- Running surface of a driven AGV wheel on hall floors.
- Hub: steel rim, 160 mm diameter and 55 mm wide, knurled, with four grooves 3 mm wide and 1.5 mm deep at ±8 and ±20 mm from its middle.
- Speed: the hub turns at 100 rpm and the vehicle must exceed 55 m/min.
- Room, from the axle: a frame part 107 mm above at full lift; side arms at ±29 mm from mid-width, with bosses of 74 mm radius that must stay 20 mm off the floor.
- Loads: 9,810 N down, 2,000 N sideways, 300 N m of torque; it also scrubs on the spot when steered.
- 400 a year, plus worn hubs sent back.

The bosses ask for a radius of at least 94 mm, and the frame above allows less than 107 mm. I choose 100 mm: 63 m/min, and 6 mm to spare at the bosses. The full load flattens the tyre by some 2 mm, which leaves about 4 mm of wear before the bosses come too low.

That makes the layer 20 mm thick over the full 55 mm rim, with 1.5 mm to each arm. The outer edges have 2 mm radii.

Polyurethane rubber of 93 Shore A carries the load and stands scrubbing. It is cured directly onto the blasted and primed rim in a two-part mould, and fills the grooves, which key it against side load. The knurl helps against torque. 300 N m at 80 mm radius is 3,750 N. It enters the rim mainly above the patch that stands on the floor, some 40 mm long under full load: over 40 x 55 = 2,200 mm² that is about 1.7 MPa in the bond. A sound bond to primed steel holds several times as much.

With no separate rim to bolt, a worn tyre is turned off and the hub covered again.

The part in CadQuery (millimetres):

```python
"""Tyre."""

import cadquery as cq

WHEEL_D, TYRE_W, TYRE_R, HUB_D = 200, 55, 2, 160
RIM_GROOVES, RIM_GROOVE_W, RIM_GROOVE_DEEP = (-20, -8, 8, 20), 3, 1.5  # they key the tyre sideways, and the knurl between them round the rim


def ring(bore, outside, low, high):
    return cq.Workplane("XY", origin=(0, 0, low)).circle(outside / 2).circle(bore / 2).extrude(high - low)


tyre = (
    ring(HUB_D, WHEEL_D, -TYRE_W / 2, TYRE_W / 2)
    .edges("%CIRCLE")
    .edges(cq.selectors.RadiusNthSelector(-1))
    .fillet(TYRE_R)
)
for z in RIM_GROOVES:
    tyre = tyre.union(ring(HUB_D - 2 * RIM_GROOVE_DEEP, HUB_D, z - RIM_GROOVE_W / 2, z + RIM_GROOVE_W / 2))

result = tyre
```
